A servo motor's ring magnet is much wider than its shaft. This part fills the space between them, carries the torque and closes the magnet's flux on the inside.
1. The shaft's seat is 9.02 mm across and runs 36 mm back from a shoulder, the datum.
2. The magnet is 20 mm outside, 15 mm inside and 34.3 mm long. Its front end must lie 1 mm behind the datum.
3. The magnet is brittle and hardly grows with heat. The assembly is heated to 150 °C during making and must not burst it.
4. Torque is 0.95 N m at most, speed up to 5,000 rpm.
5. 4,000 a year are needed.

The flux asks for iron, and the field stands still in the rotor, so solid steel will do. I turn it from free-cutting bar, with the bore reamed in the same chucking as the outside so that the two run true.

The bore is 9.00 mm, a press fit of 0.02 mm on the shaft, with a 0.5 mm lead at the front. The magnet can't be pressed on, so it is glued. An outside of 14.9 mm leaves 0.05 mm all round for an elastic adhesive. At 150 °C the steel grows by 12 millionths × 14.9 × 130 = 0.023 mm on diameter. The adhesive fills the gap and hardly gives in volume, so if it set cold, this growth would press on the magnet and could burst it. It is therefore cured at 150 °C, with the magnet centred in a fixture: the core is then at its largest, and cooling can only draw the magnet inward. The core is pressed onto the shaft before the magnet is glued on, and the press fit swells its outside by about 0.012 mm on diameter. The bond is therefore 0.05 − 0.006 − 0.012 = 0.032 mm thick when it sets and is stretched by 0.012 mm as it cools; samples must show that it still holds the torque afterwards. Peak torque loads the bond with less than 0.1 MPa.

A lip at the front, 17 mm across and 1 mm thick, sets the magnet's position. The full 36 mm length supports the magnet to its rear end.

The part in FreeCAD (millimetres):

```python
"""Rotor core."""

import FreeCAD as App
import Part
from FreeCAD import Vector

LEAD_IN = 0.3
MAGNET_BORE = 15
BOND_LINE = 0.05
CORE_D, CORE_BORE, CORE_LIP_D, CORE_LIP, CORE_L = MAGNET_BORE - 2 * BOND_LINE, 9, 17, 1, 36


def half_section(points):
    """The section of a round piece, from (radius, z) points."""
    corners = [Vector(r, 0, z) for r, z in points]
    return Part.Face(Part.makePolygon(corners + corners[:1]))


CORE_OUTLINE = [(CORE_LIP_D / 2, 0), (CORE_LIP_D / 2, CORE_LIP), (CORE_D / 2, CORE_LIP), (CORE_D / 2, CORE_L - LEAD_IN), (CORE_D / 2 - LEAD_IN, CORE_L)]

section = half_section([*CORE_OUTLINE, (CORE_BORE / 2, CORE_L), (CORE_BORE / 2, 0.5), (CORE_BORE / 2 + 0.5, 0)])
core = section.revolve(Vector(0, 0, 0), Vector(0, 0, 1), 360)

result = core
Part.show(result)
```
